Upright louvers in a cooler turn on 5 mm pins that lie in open notches. This part shuts four notches in a row, from the front. Datum is the fan's axis; x points to the middle of the row, y along it.

The notched plates begin at x = 209 mm for y = ±50 and at x = 158 mm for y = ±150. Each is 3 mm thick, outward in x, and 14 mm wide. Their tips share one plane, 0.15 mm in front of the pins. Two screw posts end in the same plane at x = 207, y = ±100, with 3.1 mm pilots for 3.9 mm tapping screws.

The blades end 0.8 mm short of the plates and swing 30 degrees each way through that plane. Air flows inside a radius of 211 mm, which must stay free. The housing wall is at 250 mm. Each pin pushes forward with less than 1 N, in damp air. Every cooler takes two: 60,000 a year.

All four notches and both posts end in one plane, so a flat plate shuts them together with two screws. The load is tiny and the place damp: 2.5 mm polypropylene is enough, injection-moulded in a simple two-plate tool.

The plate is an arc between radii of 212 and 242 mm. That keeps it out of the air stream and 8 mm off the housing. It spans y = ±157 mm, which covers the full width of the outer plates, and its ends are cut off at x = 158 mm, where the outer bearings begin.

At y = ±50 the arc's inner edge would reach into the path of the inner blades. A 14 mm wide relief takes it back to x = 209 mm there, level with the plates' inner faces.

Screw holes are 4.3 mm. The arc is symmetrical, so the same moulding fits above and below the fan.

CAD program (CadQuery, mm):

```python
"""Swing mount."""

from math import sqrt
import cadquery as cq

WALL = 2.5
CLEAR = 4.3
PLENUM_R = 254
SHROUD_R = 211
LUG_W = 14
SWING_SEATS = [(round(sqrt((SHROUD_R + 2) ** 2 - (x - LUG_W / 2) ** 2)), x) for x in (50, 150)]  # half length, offset
MOUNT_SCREWS = [(207, -100), (207, 100)]
seats = SWING_SEATS
screws = MOUNT_SCREWS
inner = SHROUD_R + 1
outer = PLENUM_R - 12

window = (
    cq.Workplane("XY", origin=(seats[-1][0], 0, 0))
    .box(outer, 2 * seats[-1][1] + LUG_W, WALL, centered=(False, True, False))
)
notches = (
    cq.Workplane("XY")
    .pushPoints([(half - 40 / 2, s * y) for half, y in seats[:-1] for s in (-1, 1)])
    .rect(40, LUG_W)
    .extrude(WALL)
)
holes = cq.Workplane("XY").pushPoints(screws).circle(CLEAR / 2).extrude(WALL)

arc = (
    cq.Workplane("XY")
    .circle(outer)
    .circle(inner)
    .extrude(WALL)
    .intersect(window)
    .cut(notches)
    .cut(holes)
)

result = arc
```
